We need the part that holds a gimbal motor's wound core on the outside and its two bearings on the inside. Measure from its joint with the base, toward the output.

- Base: 50 mm bore, 2 mm deep behind the joint; six M3 screws on a 55 mm circle, one of them at the lead exit, enter 5.4 mm; a 2 mm pin on a 56 mm circle, 15° from the lead exit, enters 3 mm.
- Core: 62 mm bore from 2 to 17 mm, with a flat 30.6 mm from the axis at the lead exit. Wires start at 64.7 mm diameter.
- Bearings: 47 mm outside, at 1.5 to 8.5 mm and 12 to 19 mm; outer rings are 42.8 mm inside. The rear one fixes the rotor's position; the front one must slide.
- Wave washer: 10 to 12 mm, pushes with 130 N.
- Rotor plate: from 20 mm.

Torque is 4.11 N m; the bearings load it with 112 N front, 63 N rear. Parts see -10 to 80 °C. Yearly need: 1,500.

Core and bearings must share one axis, or the air gap becomes uneven. I therefore turn the core seat and both bearing seats in one chucking, from 6061-T6 tube.

A shoulder 1.5 mm wide fills the space between rear bearing and washer. Its 43 mm bore touches only the outer ring. The rear seat is 47.02 mm, for bonding. The front seat is 47.03 mm: aluminium outgrows steel by about 0.03 mm at 80 °C, so the play there doubles, while at -10 °C the ring still slides.

The core sits on a 61.9 mm diameter against a 64 mm collar, 2 mm thick. A flat keys it, and 0.05 mm all round is left for adhesive. A 49.96 mm spigot, 1.6 mm long, centres the part in the base.

Six curved pockets, 5 mm wide and 14 mm deep, save weight between the screws. They leave walls of 1.2 mm. The M3 threads are 6.5 mm deep and blind.

CAD program (build123d, mm):

```python
"""Stator carrier."""

import math
from build123d import *

BREAK = 0.2  # broken edge
LEAD_IN = 0.3
GLUE = 0.02  # play of a bearing ring that is bonded or clamped
SLIDE = 0.03  # play of the outer ring that slides: 0.01 at -20 C and 0.06 at 80 C, as the aluminium round it grows
SLIP = 0.04  # play of a pilot
TAP_DRILL = {2: 1.6, 2.5: 2.05, 3: 2.5, 4: 3.3}
PITCH = {2: 0.4, 2.5: 0.45, 3: 0.5, 4: 0.7}
TAP_ROOM = 1.7  # pitches of drilled hole under the tap's tip
TAP_CHAMFER = 0.1
BASE_T = 8
RECESS_DEPTH = 3
PILOT_D = 50
SCREWS = 6
SCREW_M = 3
BASE_SCREW_PCD = 55
MOUNT_PCD = 56
MOUNT_ANGLE = 30
BOARD_GAP = 1  # running clearance from the recess in the base, where an encoder board lies, to the rotor's hub
DOWEL_D = 2
DOWEL_L = 6
DOWEL_DEPTH, DOWEL_ROOM = DOWEL_L / 2, 0.6
BASE_DOWEL_ANGLE = 15
BEARING_OD = 47
BEARING_B = 7
SHOULDER_D, SHOULDER_W = 43, 1.5
WASHER_H = 2
SPACER_L = SHOULDER_W + WASHER_H
NUT_T = 4.5
CORE_ID = 62
CORE_FLAT = 30.6
COLLAR_D, COLLAR_T = 64, 2
SPIGOT_L = 1.6
SEAT_PLAY = 0.1  # bond line to the core
CORE_SEAT_D, CARRIER_FLAT = CORE_ID - SEAT_PLAY, CORE_FLAT - SEAT_PLAY / 2
REAR_SEAT_D, FRONT_SEAT_D, SPIGOT_D = BEARING_OD + GLUE, BEARING_OD + SLIDE, PILOT_D - SLIP
CARRIER_THREAD = 6.5
POCKET_PCD, POCKET_W, POCKET_ARC, POCKET_DEPTH = 54.5, 5, 36, 14
HUB_Z = RECESS_DEPTH + BOARD_GAP
NUT_Z = HUB_Z + 1
REAR_BEARING_Z = NUT_Z + NUT_T
SPACER_Z = REAR_BEARING_Z + BEARING_B
FRONT_BEARING_Z = SPACER_Z + SPACER_L
HUB_COLLAR_Z = FRONT_BEARING_Z + BEARING_B
CARRIER_L = HUB_COLLAR_Z - BASE_T
SHOULDER_Z = SPACER_Z - BASE_T  # in the carrier
UP = (Align.CENTER, Align.CENTER, Align.MIN)
DOWN = (Align.CENTER, Align.CENTER, Align.MAX)


def polar(r, degrees):
    return r * math.cos(math.radians(degrees)), r * math.sin(math.radians(degrees))


def rims(part, *places):
    """The round edges about the axis, each given as (diameter, z)."""
    return [e for e in part.edges().filter_by(GeomType.CIRCLE) if math.hypot(e.arc_center.X, e.arc_center.Y) < 1e-3
            and any(abs(2 * e.radius - d) < 1e-3 and abs(e.arc_center.Z - z) < 1e-3 for d, z in places)]


def face_at(z, up):
    """A plane to drill from: its normal points along +Z if up is 1, along -Z if it is -1."""
    return Plane((0, 0, z), x_dir=(1, 0, 0), z_dir=(0, 0, up))


def hole_circle(z, up, pcd, count, angle=0):
    return [face_at(z, up).location * Pos(*polar(pcd / 2, up * (angle + k * 360 / count))) for k in range(count)]


def drilled_depth(m, thread):
    return round(thread + TAP_ROOM * PITCH[m], 1)


def blind_thread(m, thread):
    """A tapped hole at the current locations, with the drilled hole under it."""
    CounterSinkHole(m / 2, m / 2 + TAP_CHAMFER, thread, 90)
    Cylinder(TAP_DRILL[m] / 2, drilled_depth(m, thread), align=DOWN, mode=Mode.SUBTRACT)


with BuildPart() as carrier:
    Cylinder(CORE_SEAT_D / 2, CARRIER_L, align=UP)
    Cylinder(COLLAR_D / 2, COLLAR_T, align=UP)
    Cylinder(SPIGOT_D / 2, SPIGOT_L, align=DOWN)
    Hole(SHOULDER_D / 2)
    with Locations((0, 0, SHOULDER_Z)):  # seats for two 6807 bearings
        Cylinder(REAR_SEAT_D / 2, CARRIER_L, align=DOWN, mode=Mode.SUBTRACT)
    with Locations((0, 0, SHOULDER_Z + SHOULDER_W)):
        Cylinder(FRONT_SEAT_D / 2, CARRIER_L, align=UP, mode=Mode.SUBTRACT)
    chamfer(rims(carrier, (CORE_SEAT_D, CARRIER_L), (FRONT_SEAT_D, CARRIER_L), (REAR_SEAT_D, -SPIGOT_L), (SPIGOT_D, -SPIGOT_L)), LEAD_IN)
    chamfer(rims(carrier, (COLLAR_D, 0)), BREAK)
    with Locations((CARRIER_FLAT, 0, COLLAR_T)):  # flat that keys the core
        Box(COLLAR_D, COLLAR_D, CARRIER_L, align=(Align.MIN, Align.CENTER, Align.MIN), mode=Mode.SUBTRACT)
    with BuildSketch(Plane.XY.offset(CARRIER_L)):  # lightening pockets between the screws
        with PolarLocations(0, SCREWS, MOUNT_ANGLE):
            SlotArc(Edge.make_circle(POCKET_PCD / 2, start_angle=-POCKET_ARC / 2, end_angle=POCKET_ARC / 2), POCKET_W)
    extrude(amount=-POCKET_DEPTH, mode=Mode.SUBTRACT)
    with Locations(hole_circle(0, -1, BASE_SCREW_PCD, SCREWS)):
        blind_thread(SCREW_M, CARRIER_THREAD)
    with Locations(hole_circle(0, -1, MOUNT_PCD, 1, BASE_DOWEL_ANGLE)):
        CounterSinkHole(DOWEL_D / 2, DOWEL_D / 2 + LEAD_IN, DOWEL_DEPTH + DOWEL_ROOM, 90)

result = carrier.part
```
